Each front arm of a 176 g drone is a hollow channel, open below, with three 0.6 mm motor wires inside. Close it, and give the aircraft its front leg. The left and right arms are mirror images with the same opening.

Datum: the pivot axis, level with the top of the arm's root; x runs outward, depths go down. The opening is 7.2 mm wide and ends in a round pod of 8.1 mm radius at x 80. The arm's lower edge is 9.5 deep up to x 18, 11.2 at x 22, 14.2 at x 60 and 16.7 from x 70. Bosses with 1.1 mm cored holes end 7.2 deep at x 14, 10.4 at x 42, 12.8 at x 65 and 14.7 at x 86. Three ledges in the pod also end at 14.7.

The ground is 42.3 deep. A landing can put 5 N on one leg, from any direction. We build 400,000 a year.

Since both arms have the same opening, I keep the cover symmetrical about its length, and one mould serves left and right. It is an ABS moulding, 1.0 mm thick, that follows the arm's lower edge with 0.1 mm of gap at the sides.

The leg is part of it, which saves a joint at the most loaded place. It tapers from 8 mm across at the pod to 4.6 mm at the tip and is hollow, with walls of about 1 mm, so it cools evenly and stays light. A sideways 5 N at the tip gives 5 x 25.6 = 128 N mm at the root, or about 4 MPa.

Round the leg the floor is 2 mm thick and bears on the pod's ledges and boss, so landing loads go straight into the arm. Four 1.4 mm thread-forming screws hold the cover. Three of them sit in cups that sink their heads.

CAD program (CadQuery, mm):

```python
"""Front arm cover."""

import math
import cadquery as cq

WALL = 1.0
DRAFT = 0.8
SLOPE = math.tan(math.radians(DRAFT))
ARM_L = 80
ARM_HALF = 4.6
POD_R = 9.1
PIVOT = (26.5, -33.8, 42.3)
LEG = 25.6
ARM_BOTTOM = [(-12, -9.5, 0), (18, -9.5, 9), (22, -11.2, 3), (60, -14.2, 10), (70, -16.7, 10), (95, -16.7, 0)]
COVER_SCREWS, POD_SCREW, POD_FLOOR = (14, 42, 65), 6, 2
POD_BOTTOM = LEG - PIVOT[2]


def polar(radius, angle, centre=(0, 0)):
    return centre[0] + radius * math.cos(math.radians(angle)), centre[1] + radius * math.sin(math.radians(angle))


def height(line, at):
    (a, low, _), (b, high, _) = next(pair for pair in zip(line, line[1:]) if pair[1][0] >= at)
    return low + (high - low) * (at - a) / (b - a)


def post(d, x, z0, z1):
    """A round boss or hole, d across at z0; it narrows by the draft toward z1."""
    tip = d / 2 - (z1 - z0) * SLOPE
    return cq.Workplane(obj=cq.Solid.makeCone(d / 2, tip, z1 - z0, cq.Vector(x, 0, z0)))


def arm_plan(z, inset):
    """The outline of the arm and its pod at height z, moved inward by inset."""
    half, pod_r = ARM_HALF - inset, POD_R - inset
    flank = polar(pod_r, 110, (ARM_L, 0))
    neck = flank[0] - (flank[1] - half) / math.tan(math.radians(20))
    reach = (12 + inset) * math.tan(math.radians(10))
    bend = polar(reach, 20, (neck, half))
    return (
        cq.Workplane("XY", origin=(0, 0, z))
        .moveTo(-2, -half)
        .lineTo(neck - reach, -half)
        .tangentArcPoint((bend[0], -bend[1]), relative=False)
        .lineTo(flank[0], -flank[1])
        .threePointArc((ARM_L + pod_r, 0), flank)
        .lineTo(*bend)
        .tangentArcPoint((neck - reach, half), relative=False)
        .lineTo(-2, half)
        .close()
        .val()
    )


def arm_side(inset=0.0):
    """The side view above the arm's bottom, moved inward by inset, right through the piece."""
    points = [cq.Vector(x, z) for x, z, _ in ARM_BOTTOM]
    side = cq.Workplane("XZ").moveTo(points[0].x, points[0].y)
    for before, point, after, (_, _, radius) in zip(points, points[1:], points[2:], ARM_BOTTOM[1:]):
        a, b = (point - before).normalized(), (after - point).normalized()
        reach = radius * math.tan(a.getAngle(b) / 2)
        start, end = point - a * reach, point + b * reach
        side = side.lineTo(start.x, start.y).tangentArcPoint((end.x, end.y), relative=False)
    side = side.lineTo(points[-1].x, points[-1].y).lineTo(points[-1].x, 5).lineTo(points[0].x, 5).close()
    if inset:
        side = side.offset2D(-inset)
    return side.extrude(20, both=True)


def leg(inset):
    """The tapered leg under the pod."""
    top_r, tip_r, lean = 4, 2.3, 1.5
    top = POD_BOTTOM + 0.5 + inset * (POD_FLOOR - 0.4)
    tip = POD_BOTTOM - LEG + 1.2 * inset
    return (
        cq.Workplane("XY", origin=(ARM_L, 0, top))
        .circle(top_r - inset)
        .workplane(offset=tip - top)
        .center(-lean, 0)
        .circle(tip_r - inset)
        .loft(ruled=True)
    )


z0, z1 = POD_BOTTOM - 1, -5
inset = WALL + 0.1 - SLOPE
plan = cq.Solid.makeLoft([arm_plan(z0, inset), arm_plan(z1, inset + (z1 - z0) * SLOPE)], True)

cover = (
    cq.Workplane(obj=plan)
    .intersect(arm_side())
    .cut(arm_side(WALL))
    .intersect(cq.Workplane("XY").box(82.5, 24, 30, centered=(False, True, False)).translate((9.5, 0, -30)))
)

# a thicker floor round the leg
cover = cover.union(post(2 * (POD_R - WALL - 0.2), ARM_L, POD_BOTTOM + 0.5, POD_BOTTOM + POD_FLOOR))
cover = cover.cut(
    cq.Workplane("XY", origin=(ARM_L + POD_SCREW, 0, POD_BOTTOM - 1)).circle(0.8).extrude(POD_FLOOR + 1)
)
cover = cover.union(leg(0).faces("<Z").edges().fillet(0.7)).cut(leg(WALL))

cup_side = arm_side(WALL / 2)
for x in COVER_SCREWS:
    # where the head of the screw bears
    z = round(height(ARM_BOTTOM, x - 1.5) + 1.3, 1)
    cover = (
        cover.union(post(5, x, z - 4, z + WALL).intersect(cup_side))
        .cut(post(3, x, z - 4, z))
        .cut(cq.Workplane("XY", origin=(x, 0, z - 1)).circle(0.8).extrude(3))
    )

result = cover
```
